Five O-rings, 12 mm inside with a 2 mm cord, must be held in place and squeezed by 15 to 30% between a valve body and the flat subplate below it. This part does that, in 315 bar mineral oil.

From the middle of the bolt pattern, the ports lie at (-16.7, 0), (-1.6, ±10.3) and (9.5, ±23.8) mm and are up to 11.2 mm across. Four M6 bolts on 46 x 54 mm clamp the joint with 52 kN. The body's face runs from -35 to 34 mm across and ±44 mm along. The rings must not drop out while the valve is being placed, and the body may be fitted either way up. One goes into each valve, 5,000 a year.

The plate's thickness sets the squeeze: 1.5 mm compresses a 2 mm cord by 25%. Hard spring strip comes in even thickness and resists denting, so the plate is blanked and pierced from it in a progressive die, tumbled to remove burrs, and blackened.

The rings measure 16 mm outside and the holes 15.6, so each ring grips its hole until the joint is clamped. The narrowest web, between a working port and its tank port, is 1.9 mm, wider than the plate is thick. With the working port at 315 bar it carries 31.5 x 15.6 / (2 x 1.9) = 129 MPa, even without help from friction.

The outline is 64 x 76 mm with 4 mm corners, inside the body's face all round. The bolt holes are 6.6 mm. The clamping force spreads to about 14 MPa over the steel. The hole pattern is symmetrical end to end, so the plate fits whichever face of the body is down.

The part in OpenSCAD (millimetres):

```openscad
// Seal plate.

$fn = 96;

BOLT_GRID = [46, 54];
BOLT_HOLE = 6.6;
CHANNEL_X = -1.6;
CHANNEL_Y = 10.3;
TANK_X = 9.5;
TANK_Y = 23.8;
PORTS = [  // x, y
    [-16.7, 0],               // P
    [CHANNEL_X, -CHANNEL_Y],  // A
    [CHANNEL_X, CHANNEL_Y],   // B
    [TANK_X, -TANK_Y],        // TA
    [TANK_X, TANK_Y],         // TB
];
SEAL_PLATE_W = 64;
SEAL_PLATE_L = 76;
SEAL_PLATE_T = 1.5;
SEAL_PLATE_R = 4;
SEAL_HOLE = 15.6;

// The four corners of a hole pattern about its middle.
module grid(size) {
    for (i = [-1, 1], j = [-1, 1])
        translate([i * size[0] / 2, j * size[1] / 2])
            children();
}

module rounded_rectangle(w, l, r) {
    offset(r = r)
        square([w - 2 * r, l - 2 * r], center = true);
}

module plate() {
    linear_extrude(height = SEAL_PLATE_T)
        difference() {
            rounded_rectangle(SEAL_PLATE_W, SEAL_PLATE_L, SEAL_PLATE_R);
            grid(BOLT_GRID)
                circle(d = BOLT_HOLE);
            for (p = PORTS)
                translate(p)
                    circle(d = SEAL_HOLE);
        }
}

plate();
```
